Power supplies slide into a 19-inch rack and need something to rest on along both sides, since their front screws alone can't hold them.

- The rack's posts leave 493 mm clear between left and right. Each post is 40 mm deep: the front one from 0 to 40 mm, the rear one from 860 to 900 mm behind the rack's front.
- Mounting strips fill the first 14 mm, and a panel closes the rear at 900 mm.
- A unit's case is 444 mm wide and 480 mm deep. The heaviest weighs 25.4 kg and rests on two supports.
- The closest units follow each other at 45 mm in height, so a support must fit within that.
- Quantity: 168 a year, painted with the frame.

Between case and post there is (493 − 444) / 2 = 24.5 mm. An angle with 40 mm legs, fixed with its upright leg against the posts, reaches 15.5 mm under the case. The upright leg is also 40 mm, which fits the 45 mm pitch of the lowest units.

Half the heaviest unit is 125 N. Taken at mid-span over the 820 mm between the posts, that gives 26 N m and about 30 MPa in a 2 mm angle, with 0.3 mm of sag. The load also twists the angle, because the case's lower edge bears on it 24.5 mm out from the post. That is 2.9 N m about the angle's corner, which turns it by 2° at mid-span, lowers the case by another 0.9 mm and adds 14 MPa of shear. The sag is then just over 1 mm in all, most of it from twist. The stresses stay far below the steel's 235 MPa, and the front screws steady the unit.

The length is 878 mm, from 16 to 894 mm, so it overlaps both posts for welding and stays clear of the strips and the rear panel. It is S235 angle, sawn square and without holes. One piece therefore serves left and right at every height, which matters at 168 a year.

CAD program (build123d, mm):

```python
"""Support angle. The units slide in on these, from post to post.
Drawn as on the left side: x = 0 is the posts' face, y = 0 the middle of its length, 455 behind the rack's front"""

from build123d import *

FRONT_Y = 300
DEPTH = 900
BACK_Y = FRONT_Y + DEPTH
RACK_Y = 308
STRIP = (21.5, 6)
SUPPORT = (40, 2)


def prism(points, thickness, plane=Plane.XY, radius=0, mode=Mode.ADD):
    with BuildSketch(plane) as section:
        Polygon(*points, align=None)
        if radius:
            fillet(section.vertices(), radius)
    extrude(section.sketch, thickness, dir=plane.z_dir, mode=mode)


SUPPORT_Y = (RACK_Y + STRIP[1] + 2, BACK_Y - 6)

(leg, t), half = SUPPORT, (SUPPORT_Y[1] - SUPPORT_Y[0]) / 2
with BuildPart() as piece:
    prism(((0, 0), (leg, 0), (leg, t), (t, t), (t, leg), (0, leg)), 2 * half, Plane.XZ.offset(-half))

result = piece.part
```
